Design a spindle that carries a scouring wheel at one end and a belt pulley at the other, at 4,500 rpm. All positions run from the pulley end.

The pulley has a 10 mm bore, covers 0 to 30 and is held by an M4 set screw at 26. The belt pulls it sideways with 110 N at 12. Two bearings, 10 x 22 x 6, sit at 35–41 and 77–83. The one at 77 is in the housing first, and the spindle is pushed through it, pulley end leading. Their inner rings must not creep.

The wheel, 25 wide with an 8.5 bore, is clamped between two flanges 4 thick, from 86 to 119, by an M8 nut 6.8 high. It bears 45 N and 0.4 N m. Seen from the nut, the spindle turns clockwise, and work must never loosen the nut. The user holds the spindle with a 5 mm hexagon key at the pulley end. Yearly need: 500.

The belt's pull acts 26 from the middle of the first bearing: 110 x 26 = 2,860 N mm, or 29 MPa on a 10 mm shaft. C45 steel is ample. The spindle is turned from bar, and its bearing seats are ground.

The seats are 10.001 at the pulley and 10.004 at the wheel. The first is the looser because the wheel-side bearing must pass over it. Between them the shaft drops to 9.97, so rings slide on easily.

A collar 13 across, from 83 to 86, locates bearing and wheel. An undercut beside it gives the grinding wheel room. The arbor is 8.46 and ends at 118, 1 short of the nut, so the nut clamps the flange and not the shoulder.

The work drags the nut anticlockwise, so the M8 thread is left-handed and tightens. A flat 7 long takes the set screw. The pulley end has a hexagon socket, 5.1 across flats and 5 deep.

CAD program (build123d, mm):

```python
"""Spindle. Seen from its nut it turns clockwise, so its M8 is left-handed."""

import math
from build123d import *

HEAD_X = 58
WHEEL_W = 25
WHEEL_BORE = 8.5
BOSS_END = 53
BEARING = (10, 22, 6)                               # 6900, sealed: bore, outside, width
LIP_W = 2
BEARING_AT = (3, BOSS_END - LIP_W - BEARING[2])
PULLEY_X = 26
PULLEY_SCREW = 26                                   # set screw, from the pulley's left face
SHAFT_FLAT, FLAT_W = 0.5, 7                         # under a set screw: depth and width
SEAT_GRIP = (0.001, 0.004)                          # mid j5 at the pulley, which the other bearing must pass, and mid k5 at the wheel
COLLAR_D, COLLAR_W = 13, 3                          # on the spindle
WHEEL_FLANGE_T = 4
ARBOR_LEAD = 0.5                                    # chamfers of the arbor's end and the flanges' bores
WHEEL_X = HEAD_X + BOSS_END - LIP_W + COLLAR_W + WHEEL_FLANGE_T
NUT_X = WHEEL_X + WHEEL_W + WHEEL_FLANGE_T
SPINDLE_END = 157
SOCKET_FLATS, SOCKET_DEPTH = 5.1, 5                 # in the pulley's end: a key of 5 holds the spindle while its nut is turned
SOCKET_PILOT, SOCKET_MOUTH = (5.2, 7.5), 6.5        # the drilled hole, and the centre seat round it
SPINDLE_L = SPINDLE_END - PULLEY_X                  # along a spindle, z is counted from the pulley's end
COLLAR_AT = HEAD_X + BOSS_END - LIP_W - PULLEY_X
SPINDLE_THREAD = NUT_X - PULLEY_X - 1               # where the arbor ends and the M8's relief begins
SEAT_D = [BEARING[0] + grip for grip in SEAT_GRIP]  # shaft seats 6900
JOURNAL_D, ARBOR_D = BEARING[0] - 0.03, WHEEL_BORE - 0.04
SEATS = [(HEAD_X + x - PULLEY_X - 1, HEAD_X + x - PULLEY_X + BEARING[2] + 1) for x in BEARING_AT]
UNDERCUT_D, UNDERCUT_W = 9.6, 1.5                   # for the grinding wheel
RELIEF_D, RELIEF_W = 6.2, 2.5                       # behind an M8
M8_LEAD, CENTRE_D = 0.9, 2.5                        # chamfer of the thread; centre holes

outer, inner, journal, arbor, undercut, relief = (d / 2 for d in (*SEAT_D, JOURNAL_D, ARBOR_D, UNDERCUT_D, RELIEF_D))
(outer_from, outer_to), (inner_from, _) = SEATS
taper, mouth, (pilot, drilled) = math.tan(math.radians(30)), SOCKET_MOUTH / 2, (SOCKET_PILOT[0] / 2, SOCKET_PILOT[1])
centre = CENTRE_D / 2 / taper
with BuildPart() as spindle:
    with BuildSketch(Plane.XZ):
        Polygon((0, drilled + 0.6 * pilot), (pilot, drilled), (pilot, (mouth - pilot) / taper), (mouth, 0),
                (journal - 0.5, 0), (journal, 0.5), (journal, outer_from), (outer, outer_from), (outer, outer_to),
                (journal, outer_to), (journal, inner_from), (inner, inner_from), (inner, COLLAR_AT - UNDERCUT_W),
                (undercut, COLLAR_AT - UNDERCUT_W), (undercut, COLLAR_AT), (COLLAR_D / 2, COLLAR_AT), (COLLAR_D / 2, COLLAR_AT + COLLAR_W),
                (arbor, COLLAR_AT + COLLAR_W), (arbor, SPINDLE_THREAD - ARBOR_LEAD), (arbor - ARBOR_LEAD, SPINDLE_THREAD),
                (relief, SPINDLE_THREAD), (relief, SPINDLE_THREAD + RELIEF_W),
                (4, SPINDLE_THREAD + RELIEF_W), (4, SPINDLE_L - M8_LEAD), (4 - M8_LEAD, SPINDLE_L),
                (CENTRE_D / 2, SPINDLE_L), (0, SPINDLE_L - centre), align=None)
    revolve(axis=Axis.Z)
    with BuildSketch():
        RegularPolygon(SOCKET_FLATS / 2, 6, major_radius=False, rotation=30)
    extrude(amount=SOCKET_DEPTH, mode=Mode.SUBTRACT)
    with Locations((0, BEARING[0] / 2 - SHAFT_FLAT, PULLEY_SCREW)):                 # flat for the set screw
        Box(BEARING[0], 2, FLAT_W, align=(Align.CENTER, Align.MIN, Align.CENTER), mode=Mode.SUBTRACT)

result = spindle.part
```
